In a small air cylinder the rod seal sits in an open gland. This part closes the gland from the front and lets the rod through. All depths are from the housing's front face.

- Housing: a 5.7 mm seat down to a step at 2 mm, then a cone from 5.0 to 4.6 mm that ends at 2.55 mm.
- The seal's heel needs a flat backing at 2.5 mm.
- A snap ring holds the part. It lies at 0.8 to 1.2 mm, is 4.9 mm inside when seated, and closes to 4.65 mm on its way in.
- The rod is 2.99 mm, slides and spins, and must not touch.
- Load: 12 N outward from the seal at test pressure.
- Nothing may stand out of the front face. It comes out whenever the seal is changed.
- No copper alloys. 10,000 a year.

The seal pushes with only 12 N, so strength decides nothing and the fits decide everything. I turn the part in 6061-T6 and anodise it.

The collar is 5.65 mm, an easy slide in the 5.7 mm seat, so it comes out again for a seal change. It is 0.8 mm thick and fills the space between the step and the snap ring. A 0.5 mm tail of 4.55 mm reaches into the entry cone, to 0.05 mm short of its narrow end, to back the seal's heel; without it the heel could spread into the wide end of the cone.

In front, a 4.4 mm nose passes inside the snap ring even when the ring is closed to 4.65 mm. It ends 0.2 mm below the face. The 3.2 mm bore clears the rod by 0.1 mm all round. Nose, collar, tail and bore are cut in one chucking, so that gap stays even.

The part in CadQuery (millimetres):

```python
"""Front cover, built round Z, which points to the rear. Z = 0 is the nose's front end, 0.2 behind the housing's front face."""

import cadquery as cq

EDGE = 0.1  # broken edge, and the lead-in's depth a side
LEAD = 0.3  # length of the collar's lead-in
COVER_SEAT_D = 5.7
COVER_SEAT_END = 2
GLAND_D = 4.6
NOSE_D, NOSE_BORE = 4.4, 3.2
NOSE_SUNK, COVER_SHOULDER = 0.2, 1.2  # behind the front face
NOSE_LENGTH = COVER_SHOULDER - NOSE_SUNK
COVER_PLAY = 0.05
COVER_D, COLLAR_END = COVER_SEAT_D - COVER_PLAY, COVER_SEAT_END - NOSE_SUNK
TAIL_D, TAIL_LENGTH = GLAND_D - COVER_PLAY, 0.5  # backs the seal's heel, 0.05 short of the end of the gland's entry cone
COVER_LENGTH = COLLAR_END + TAIL_LENGTH


def ring(*corners):
    """Revolves a half section, given as (diameter, z)."""
    return (
        cq.Workplane("XZ")
        .polyline([(d / 2, z) for d, z in corners])
        .close()
        .revolve(360, (0, 0, 0), (0, 1, 0))
    )


cover = ring(
    (NOSE_BORE, 0),
    (NOSE_D - 2 * EDGE, 0),
    (NOSE_D, EDGE),
    (NOSE_D, NOSE_LENGTH),
    (COVER_D, NOSE_LENGTH),
    (COVER_D, COLLAR_END - LEAD),
    (COVER_D - 2 * EDGE, COLLAR_END),
    (TAIL_D, COLLAR_END),
    (TAIL_D, COVER_LENGTH),
    (NOSE_BORE, COVER_LENGTH),
)

result = cover
```
